Job: link the finger lever of a photomask pick to the tip that presses the mask's near edge. Heights are from the lever's pivot, z up; the arm stands upright.

The lever's nose has an open slot, 5.05 wide and 5.5 deep, from z = -16 to 13, crossed by 2.5 mm dowel pins at z = 7 and -10.5. The tip has a slot of the same section that takes a square end down to z = -72.2, with pins at z = -64.2 and -69.7. Pins go in from one side, through the middle of the arm. Another bar passes overhead with its underside at z = 25.5.

The mask pushes back with 15 N at z = -83, and the arm should give less than 0.5 mm. Isopropanol and deionised water reach it, and static has to pass along it. We need 200 a year at low cost.

Both slots fit 5 mm square bar, so a straight sawn length does the job with no machined faces. Stainless 316 stands the solvent and water and conducts static.

Bending is small. From the lower nose pin to the load is 72.5 mm, and the arm also bends over the 17.5 mm between the nose pins, so it gives 15 × 72.5² × (72.5 + 17.5)/3EI = 0.24 mm. The stress at that pin hole is 1,090/18 = 60 MPa.

The arm runs from z = -72.2 to 23.5, 95.7 mm long. Its top stands free above the lever's nose and stays 2 mm under the bar overhead. Neither end locates anything, but the foot may go no lower in the tip's slot. The drilling jig therefore stops the arm at its foot, and the saw's length tolerance falls at the free top, where it does no harm; the four cross holes set the tip's height.

The holes are 2.5 mm, drilled and reamed in a jig. Each has a mouth countersunk to 3 mm on the entry side, so a pin coming through the plastic finds its way in.

CAD program (CadQuery, mm):

```python
"""Moving arm."""

import cadquery as cq

PIVOT_HEIGHT = 89
BAR = 5
MOVING_TOP = 23.5
NOSE_PINS = (-10.5, 7)  # z
PIN_D = 2.5
PIN_MOUTH = 3  # leads the pin into the arm
NEAR_RISE = 1.8  # gripping lifts the far tip and lowers the near one: the grooves are level on a mask
TIP_PINS = (17.5, 23)  # above the tip's foot, as is ARM_END
ARM_END = 15
NEAR_FOOT = ARM_END + NEAR_RISE - PIVOT_HEIGHT
NEAR_PINS = [z + NEAR_RISE - PIVOT_HEIGHT for z in TIP_PINS]

arm = (
    cq.Workplane("XY", origin=(0, 0, NEAR_FOOT))
    .rect(BAR, BAR)
    .extrude(MOVING_TOP - NEAR_FOOT)
    .copyWorkplane(cq.Workplane("XZ", origin=(0, -BAR / 2, 0)))
    .pushPoints([(0, z) for z in (*NEAR_PINS, *NOSE_PINS)])
    .cskHole(PIN_D, PIN_MOUTH, 90)
)

result = arm
```
